- Fixed end of a counterbalance with two compression springs. It hangs on two tie rods and takes the springs' push.
- Datum: the face toward the springs, z = 0, with the origin midway between them.
- Springs: 80 mm outside, 15 mm wire, at y = ±53. Each stands on the 76 mm flange of a plastic guide, whose nose is 25.8 mm across and 4.5 mm long.
- Tie rods: 20 mm, one in the middle of each spring, with M12 threads in their ends. They end at z = -5.
- A pull rod of 20 mm slides through the origin, in a bronze bush 20 x 23 x 20.
- Below z = -22 a moving link needs the space between the rods.
- Push: up to 9.65 kN from each spring.
- 400 a year, for a dry, closed space.

Each spring stands round its own tie rod, so its push goes straight down into the screw under that rod. The part between the springs carries almost nothing; it only holds the bush. That sets the outline: two round ends of 76 mm, the size of the guide flanges, joined by a waist of 50 mm.

I mill it from 7075-T6, 20 mm thick, which is also the length of the bush. A recess of 26 mm, 5 mm deep, centres each guide's nose and gives the rod its floor. Under it 15 mm of metal remain. The screw head, 18 mm across, would have to shear π × 18 × 15 = 848 mm², which sees 11 MPa. Under the head the pressure is 9,650 / 111 = 87 MPa before tightening, and that is the reason for the strong alloy.

The bush bore goes right through. With its underside at z = -20, the seat clears the link by 2 mm.

CAD program (build123d, mm):

```python
"""Lower spring seat."""

import math
from dataclasses import dataclass
from build123d import *

CLEAR = {3: 3.4, 4: 4.5, 5: 5.5, 6: 6.6, 8: 9, 10: 11, 12: 13.5, 16: 17.5}
LEAD = 0.5  # lead-in chamfer
SPRING_Y = 53
SPRING_SPOTS = [(0, SPRING_Y), (0, -SPRING_Y)]
ROD_SUNK = 5
ROD_BUSH = (20, 23, 20)
ROD_SCREW = 12
SEAT = dict(end=76, waist=50, blend=12, lower=20, upper=32)  # outline of both spring seats, and the thickness of each
SPRING_GUIDE = dict(outer=48, long=100, flange=3, pilot=26, play=0.2)


def facing(origin, normal, across):
    """A work plane whose z looks out of the piece."""
    return Plane(origin=origin, z_dir=normal, x_dir=across)


def top(z, x=0, y=0):
    return facing((x, y, z), (0, 0, 1), (1, 0, 0))


def chamfered(profile):
    """The corners (r, z) of a turned profile; a third figure chamfers its corner."""
    out = []
    for before, here, after in zip([profile[-1], *profile], profile, [*profile[1:], profile[0]]):
        for other in (before, after) if len(here) > 2 else ():
            share = here[2] / math.dist(here[:2], other[:2])
            out.append((here[0] + (other[0] - here[0]) * share, here[1] + (other[1] - here[1]) * share))
        if len(here) == 2:
            out.append(here)
    return out


def turned(profile, plane=Plane.XY):
    """A solid of revolution about the plane's z."""
    with BuildPart() as solid:
        with BuildSketch(Plane.XZ):
            with BuildLine():
                Polyline(*chamfered(profile), close=True)
            make_face()
        revolve(axis=Axis.Z)
    return plane.location * solid.part


def closed(side):
    """A list of (radius, z), closed along the axis."""
    return [(0, side[0][1]), *side, (0, side[-1][1])]


def rod(plane, d, z0, z1, at=(0, 0)):
    return Solid.make_cylinder(d / 2, z1 - z0, facing(plane.from_local_coords((*at, z0)), plane.z_dir, plane.x_dir))


def block(plane, wide, high, corner, z0, z1, at=(0, 0)):
    with BuildPart() as solid:
        with BuildSketch(plane.offset(z0)):
            with Locations(at):
                RectangleRounded(wide, high, corner) if corner else Rectangle(wide, high)
        extrude(amount=z1 - z0)
    return solid.part


@dataclass
class Cut:
    """Holes or pockets at spots of a work plane, running down from it."""
    kind: str  # drill, tap, ream, bore, pocket, rim or mouth for the edge of a face or a hole, or back for a spot face or groove behind a narrower bore
    plane: Plane
    spots: list
    size: object  # a diameter; for a pocket or a rim, width, height and corner radius
    depth: float
    through: bool = False
    pitch: float = 0
    cored: float = 0  # diameter of the hole that is there before
    over: float = 0  # how far metal stands above the plane
    lead: float = 0
    fit: bool = False  # bored to H7, as is every bore with a lead-in


CENTRE = [(0, 0)]


def drilled(plane, spots, d, depth):
    return Cut("drill", plane, spots, d, depth, through=True)


def bored(plane, d, depth, spots=CENTRE, **more):
    return Cut("bore", plane, spots, d, depth, **more)


def rim_chip(wide, high, corner, depth):
    """What a chamfer takes off such a face; it reaches past the edge for the draft of a cast wall."""
    if wide == high == 2 * corner:
        return turned([(corner - depth, 0), (corner + 1, -depth - 1), (corner + 1, 0)])
    with BuildPart() as chip:
        add(block(Plane.XY, wide + 2, high + 2, corner + 1, -depth - 2, 0))
        with BuildSketch(top(-depth - 2)):
            RectangleRounded(wide + 4, high + 4, corner + 2)
        extrude(amount=depth + 3, taper=45, mode=Mode.SUBTRACT)
    return chip.part


def pilot_drill(cut):
    """Diameter and full depth of the drill that goes ahead of a tap or reamer."""
    if cut.kind == "tap":
        return round((cut.size - cut.pitch) * 20) / 20, cut.depth + 2 * cut.pitch
    return cut.size - 0.2, cut.depth + 1


def cutters(cut):
    r, low = 0 if cut.kind in ("pocket", "rim") else cut.size / 2, -cut.depth - 0.5 * cut.through
    if cut.kind == "pocket":
        tool = block(Plane.XY, *cut.size, low, cut.over)
    elif cut.kind == "rim":
        tool = rim_chip(*cut.size, cut.depth)
    elif cut.kind == "mouth":
        tool = turned(closed([(r + cut.lead + 1, 1), (r - 1, low - 1)]))
    elif cut.kind in ("tap", "ream") and not cut.through:
        d, deep = pilot_drill(cut)
        tool = turned([(0, cut.over), (r, cut.over), (r, low), (d / 2, low), (d / 2, -deep), (0, -deep - d / 2 * math.tan(math.radians(20)))])
    elif cut.lead:
        tool = turned(closed([(r + cut.lead, 0), (r, -cut.lead), (r, low)]))
    else:
        tool = rod(Plane.XY, cut.size, low, cut.over)
    return [cut.plane.location * Pos(*spot) * tool for spot in cut.spots]


def machine(cuts):
    for cut in cuts:
        add(cutters(cut), mode=Mode.SUBTRACT)


def seat_outline():
    with BuildSketch() as outline:
        with Locations(*SPRING_SPOTS):
            Circle(SEAT["end"] / 2)
        Rectangle(SEAT["waist"], 2 * SPRING_Y)
        fillet([v for v in outline.vertices() if abs(v.Y) < SPRING_Y - 1], SEAT["blend"])
    return outline.sketch


def lower_seat_cuts():
    return [drilled(top(0), SPRING_SPOTS, CLEAR[ROD_SCREW], SEAT["lower"]), bored(top(0), SPRING_GUIDE["pilot"], ROD_SUNK, SPRING_SPOTS, lead=LEAD),
            bored(top(0), ROD_BUSH[1], SEAT["lower"], through=True, lead=LEAD)]


thick = SEAT["lower"]
cuts = lower_seat_cuts()

with BuildPart() as seat:
    extrude(seat_outline(), thick, dir=(0, 0, -1))
    machine(cuts)

result = seat.part
```
